- Job: take torque from three planet gears to the customer's hub, 82 N m, with 4 kN radial at z = 29. Datum: shaft tip.
- Hub: 32 k6 x 58, key 10 x 8 x 50, M12 centre thread.
- Nut M40 x 1.5, z = 58.8 to 71.
- Taper bearing cones, bore 40: z = 71 to 90 and 95 to 114, with a spacer between.
- Planets: 36.3 mm outside, on a 28.125 mm radius, 120 degrees apart. With washers each is 18 long, centred at z = 135.5.
- Planet axles: 15 mm, with a 16 mm head at the rear, 32 long, ending at z = 151.2, each kept by a 16 mm bore circlip. Each carries 972 N and must come out again.
- Sun gear, 25 mm, reaches in from the rear to z = 126; its 30 mm shaft starts at z = 146.
- Room round the carrier: 86 mm diameter, to z = 156.5. The planets reach out to 92.5 mm, into the ring gear's teeth. Oil bath.
- 2,000 a year.

Shaft and carrier are one piece, so no joint between them has to pass the 82 N m. An 82 mm bar of this length would weigh 6.4 kg, and most of it would become chips. An upset forging puts the metal in the carrier. 42CrMo4 is then turned, milled and ground.

Bending stress is highest at the hub shoulder: 4,000 N x 29 mm on a 32 mm section gives 36 MPa. A 1 mm radius eases the corner.

Three windows, 43 mm wide and 18.4 long, take the planets with 0.4 mm of end play. The webs between them join an 11.3 mm front cheek to a 9 mm rear cheek, so each axle is held at both ends. The front bores are 15 mm and the rear ones 16, both 0.03 under size for a press fit. A 3 mm hole in front of each axle lets a punch drive it out. The rear bore of 33 mm clears the sun's shaft by 1.5 mm all round.

CAD program (CadQuery, mm):

```python
"""Output shaft."""

import math
import cadquery as cq

PITCH = {3: 0.5, 4: 0.7, 5: 0.8, 6: 1, 12: 1.75}  # metric coarse threads
LEAD_IN = 0.5
SEAT_GRIP = 0.01  # k6 shaft under the customer's hub
CONE_GRIP = 0.025
SHOULDER_R = 1  # at the hub shoulder
TAPER = (40, 68, 19)  # 32008
NEEDLE = (15, 21, 12)  # HK1512
AXLE_CLIP = (16.8, 1.1, 1, 3.8, 2, 1.7, 4.2)  # DIN 472 16
PILOT_L = 30
NECK_END = 33
CUP_SHOULDER_L = 5
MODULE = 1.25
SUN_TEETH, PLANET_TEETH, PLANETS = 18, 27, 3
ORBIT = MODULE * (SUN_TEETH + PLANET_TEETH) / 2
PLANET_ANGLES = [k * 360 / PLANETS for k in range(PLANETS)]
RING_L = 25
PLANET_W = 16
WASHER_T = 1
PLANET_PLAY = 0.4
SHAFT_D, SHAFT_L, SHOULDER_PROUD = 32, 58, 2  # k6
KEY_L, KEY_W, KEY_H, KEYWAY_DEPTH, KEY_START = 50, 10, 8, 5, 5  # DIN 6885 A
KEYWAY_W = KEY_W - 0.03  # P9
END_THREAD, END_THREAD_L, END_MOUTH = 12, 28, 16  # DIN 332 D M12
NUT_THREAD = 40
NUT_THREAD_L = 6
NUT_RELIEF_D = 37.6
NUT_BACK = 0.8  # behind the shoulder, so that no hub touches the nut
NUT_PILOT_L = 3.7
CONE_SHOULDER_D, CONE_SHOULDER_L = 50, 1
CARRIER_D, CARRIER_BORE, CARRIER_BACK = 82, 33, 9
WINDOW_W, WINDOW_R, WINDOW_FLOOR = 43, 5, 7.5
AXLE_L = 32
AXLE_HEAD_D = 16
AXLE_SUNK = 2.5
AXLE_GRIP = 0.03  # both bores are R7
KNOCK_OUT, KNOCK_OUT_CIRCLE = 3, 67.2  # a punch reaches each axle past the rear cone
X_SHOULDER = -PILOT_L - SHOULDER_PROUD
X_TIP = X_SHOULDER - SHAFT_L
X_NUT = X_SHOULDER + NUT_BACK
NUT_L = -TAPER[2] - X_NUT
X_CONE_BACK = CUP_SHOULDER_L + TAPER[2]
X_RING = NECK_END
X_PLANET = X_RING + (RING_L - PLANET_W) / 2
WINDOW_L = PLANET_W + 2 * WASHER_T + PLANET_PLAY
X_WINDOW = X_RING + (RING_L - WINDOW_L) / 2
X_CARRIER_END = X_WINDOW + WINDOW_L + CARRIER_BACK
X_AXLE_END = X_CARRIER_END - AXLE_SUNK
X_SUN = X_PLANET - 1.5


def polar(radius, angle):
    return radius * math.cos(math.radians(angle)), radius * math.sin(math.radians(angle))


def on_circle(diameter, angles):
    return [polar(diameter / 2, a) for a in angles]


def corners(rows):
    """A turned outline as (radius, z) points, with its chamfers worked in."""
    points, out = [(row[0] / 2, row[1]) for row in rows], []
    for k, row in enumerate(rows):
        if len(row) == 2:
            out.append(points[k])
            continue
        for near in (points[k - 1], points[(k + 1) % len(rows)]):
            share = row[2] / math.dist(points[k], near)
            out.append(tuple(a + (b - a) * share for a, b in zip(points[k], near)))
    return out


def turned(rows):
    return cq.Workplane("XZ").polyline(corners(rows)).close().revolve(360, (0, 0, 0), (0, 1, 0))


def facing(z, way):
    """The face at z that looks along +z (way 1) or -z (way -1); holes go into it."""
    return cq.Workplane(cq.Plane(origin=(0, 0, z), xDir=(1, 0, 0), normal=(0, 0, way)))


def drill_depth(size, thread):
    return thread + 2.5 * PITCH[size]


def output_shaft_outline():
    """From the tip."""
    seat, front, end = TAPER[0] + CONE_GRIP, X_CONE_BACK + CONE_SHOULDER_L - X_TIP, X_CARRIER_END - X_TIP
    relief, step, floor = SHAFT_L + NUT_BACK + NUT_THREAD_L + 0.2, X_NUT + NUT_L - NUT_PILOT_L - X_TIP, X_SUN - 1.5 - X_TIP
    return [(0, 0), (SHAFT_D + SEAT_GRIP, 0, 1), (SHAFT_D + SEAT_GRIP, SHAFT_L), (NUT_THREAD, SHAFT_L, 1), (NUT_THREAD, relief), (NUT_RELIEF_D, relief), (NUT_RELIEF_D, step),
            (seat, step, LEAD_IN), (seat, front - CONE_SHOULDER_L), (CONE_SHOULDER_D, front - CONE_SHOULDER_L), (CONE_SHOULDER_D, front), (CARRIER_D, front, 1), (CARRIER_D, end, 1),
            (CARRIER_BORE, end, 1), (CARRIER_BORE, floor), (0, floor)]


shaft = (
    turned(output_shaft_outline())
    .edges("%CIRCLE")
    .filter(lambda e: abs(e.Center().z - SHAFT_L) < 1e-3 and abs(2 * e.radius() - SHAFT_D) < 0.1)
    .fillet(SHOULDER_R)
)
shaft = (
    shaft.copyWorkplane(facing(0, -1))
    .pushPoints([(0, 0)])
    .cboreHole(END_THREAD - PITCH[END_THREAD], END_THREAD, END_THREAD_L, drill_depth(END_THREAD, END_THREAD_L))
    .pushPoints([(0, 0)])
    .cskHole(END_THREAD, END_MOUTH, 60, 5)
)

keyway = (
    cq.Workplane("YZ")
    .workplane(offset=SHAFT_D / 2 - KEYWAY_DEPTH)
    .center(0, KEY_START + KEY_L / 2)
    .slot2D(KEY_L, KEYWAY_W, 90)
    .extrude(KEY_H)
)
shaft = shaft.cut(keyway)

window = (
    cq.Workplane("XY")
    .box(CARRIER_D / 2, WINDOW_W, WINDOW_L, centered=(False, True, True))
    .edges("|X")
    .fillet(WINDOW_R)
    .translate((WINDOW_FLOOR, 0, X_WINDOW + WINDOW_L / 2 - X_TIP))
)
for angle in PLANET_ANGLES:
    shaft = shaft.cut(window.rotate((0, 0, 0), (0, 0, 1), angle))

axles = on_circle(2 * ORBIT, PLANET_ANGLES)
shaft = (
    shaft.copyWorkplane(facing(X_CARRIER_END - X_TIP, 1))
    .pushPoints(axles)
    .cskHole(AXLE_HEAD_D - AXLE_GRIP, AXLE_HEAD_D + 0.6, 90, CARRIER_BACK + 1)
)
shaft = (
    shaft.copyWorkplane(facing(X_WINDOW - X_TIP, 1))
    .pushPoints(axles)
    .hole(NEEDLE[0] - AXLE_GRIP, X_WINDOW + AXLE_L - X_AXLE_END)
)
shaft = shaft.cut(
    facing(X_AXLE_END - X_TIP, 1)
    .pushPoints(axles)
    .circle(AXLE_CLIP[0] / 2)
    .extrude(AXLE_CLIP[1])
)
shaft = (
    shaft.copyWorkplane(facing(X_WINDOW - X_TIP, 1))
    .pushPoints(on_circle(KNOCK_OUT_CIRCLE, PLANET_ANGLES))
    .hole(KNOCK_OUT, X_WINDOW - X_CONE_BACK)
)

result = shaft
```
